Water leaves a pressure washer's unloader valve through this screwed-in connector, which also guides and stops the check poppet. Distances run along the axis from the poppet's seat.

- The valve body's face is at 39 mm. Its port has an M28 x 1.5 thread, 12 mm deep, then a 22 mm bore for a seal.
- The poppet has a 13.9 mm skirt that ends at 28 mm when shut. It must slide freely and stop after 3.5 mm.
- Its spring, 10.4 mm outside and 8.8 mm inside, stands from 18 to 38 mm.
- Downstream, a nipple with an R3/8 taper thread screws in 12 mm.
- 345 bar, 15 L/min of cold water, and no passage narrower than 6 mm.
- It is taken out by spanner to service the poppet. 1,000 a year.

All its surfaces lie round one axis, so it is turned from hexagonal brass bar, C360, 31.75 mm across flats. The bar's own flats serve the spanner.

The nose reaches 25 mm into the body. Its bore steps down with the parts it holds. First comes 14 mm, 17.5 mm deep, which guides the skirt; its floor stops the poppet after 3.5 mm. Next is 11 mm to a depth of 24 mm for the spring, and last an 8 mm hole, narrow enough to leave the spring a ledge.

Pressure on the 22 mm nose pushes outward with 380 mm² x 34.5 = 13 kN, which the M28 thread carries. The seal is an O-ring of 2 mm cord, with a PTFE ring on its low pressure side to keep it out of the gap. Their groove is 3.8 mm wide and leaves 2.4 mm of wall over the guide bore. A relief behind the thread lets the hexagon seat squarely.

The part in CadQuery (millimetres):

```python
"""Outlet union."""

from math import sqrt
import cadquery as cq

G38 = (16.7, 1.337)
PORT = 12
BACKUP = 1.2  # a PTFE ring on the low side of each O-ring that faces a gap at full pressure
PLAY = 0.05  # a running fit, taken off the shaft
THREAD_END, RELIEF, GLAND_AT = 10.5, 2.5, 18  # from the shoulder to the thread's end, the relief's end and the O-ring groove's near wall
GLANDS = {1.5: (2, 2.4), 2: (2.6, 3.2)}  # an O-ring's cord: its groove's width, and depth on the diameter
SPIGOT_THREAD = (28, 1.5)
SPIGOT = 22
POPPET_D = 14
POPPET_LIFT = 3.5
CHECK_SPRING = (0.8, 10.4, 20)
UNION_HEX = 31.75
UNION_NOSE = 25
UNION_LENGTH = 17

thread_d = SPIGOT_THREAD[0]
nose_d = SPIGOT - PLAY
gland_width, gland_depth = GLANDS[2]
gland_d = SPIGOT - gland_depth
gland_bottom = -GLAND_AT - gland_width - BACKUP

# Outline (diameter, z) of the threaded end with a sealing nose, from its tip up to its shoulder at z = 0
UNION_OUTSIDE = [
    (0, -UNION_NOSE),
    (SPIGOT - 1.2, -UNION_NOSE),
    (nose_d, 1 - UNION_NOSE),
    (nose_d, gland_bottom),
    (gland_d, gland_bottom),
    (gland_d, -GLAND_AT),
    (nose_d, -GLAND_AT),
    (nose_d, -THREAD_END),
    (thread_d - 2, -THREAD_END),
    (thread_d, 1 - THREAD_END),
    (thread_d, -RELIEF),
    (thread_d - 2.2, -RELIEF),
    (thread_d - 2.2, 0),
    (0, 0),
]

spigot = (
    cq.Workplane("XZ")
    .polyline([(d / 2, z) for d, z in UNION_OUTSIDE])
    .close()
    .revolve(360, (0, 0, 0), (0, 1, 0))
)
union = cq.Workplane("XY").polygon(6, 2 * UNION_HEX / sqrt(3)).extrude(UNION_LENGTH).union(spigot)

# The stepped bore, from the nose
union = (
    union.faces("<Z").workplane().hole(POPPET_D, 14 + POPPET_LIFT)
    .faces("<Z").workplane().hole(11, 4 + CHECK_SPRING[2])
    .faces("<Z").workplane().hole(8)
)

# The blind thread of the port and the drilled room under it
port_d, pitch = G38
port_depth = PORT + 1
union = (
    union.faces(">Z").workplane().hole(port_d, port_depth)
    .faces(">Z").workplane().hole(round(2 * (port_d - pitch)) / 2, port_depth + round(2 * pitch))
)

result = union
```
